- Job: the soft end of a clamping thumb screw, so that the screw holds an anodised telescope tube without marking it.
- The M4 brass screw has a flat-bottomed hole in its end, 2.0 mm across and 4 mm deep. The flat end face round the hole is 3.5 mm across.
- Screw and tip go in together from outside, through an M4 tapped hole with a minor diameter of about 3.2 mm.
- The tube is 44 mm across. The screw presses on it with up to 250 N and turns while it does so.
- The tip must stay in when the screw is taken out.
- Dew, -20 to +40 °C.
- Two per telescope: 3,000 a year.

The tip has to slide on the tube under load, spare its coating and hold itself in the screw. Acetal does this: it is slippery, takes up little water and is hard enough. On a 3 mm head, 250 N is 250/7.07 = 35 MPa, about half of acetal's yield strength.

The 3 mm head also passes the 3.2 mm tapped hole. It is 0.6 mm thick, so it keeps the brass off the tube. Its flat face first touches the round tube along a line and then beds in; the gap at its edge is only 1.5²/44 = 0.05 mm.

The stem is 2.1 mm in a 2.0 mm hole and grips along its whole 4 mm, without glue. It reaches the hole's floor as the head meets the screw's end, so the thrust does not rest on the press fit. A 0.25 mm chamfer starts it into the hole.

It is turned from rod in one clamping.

The part in OpenSCAD (millimetres):

```openscad
// Screw tip.

$fn = 96;

edge = 0.25;

// the stem grips all along, and bottoms
tip_d = 3;
tip_proud = 0.6;
tip_hole = 2;
tip_press = 0.1;
tip_depth = 4;

module tip() {
    stem_r = (tip_hole + tip_press) / 2;
    top = tip_proud + tip_depth;

    rotate_extrude()
        polygon([
            [0, 0],
            [tip_d / 2, 0],
            [tip_d / 2, tip_proud],
            [stem_r, tip_proud],
            [stem_r, top - edge],
            [stem_r - edge, top],
            [0, top]
        ]);
}

tip();
```
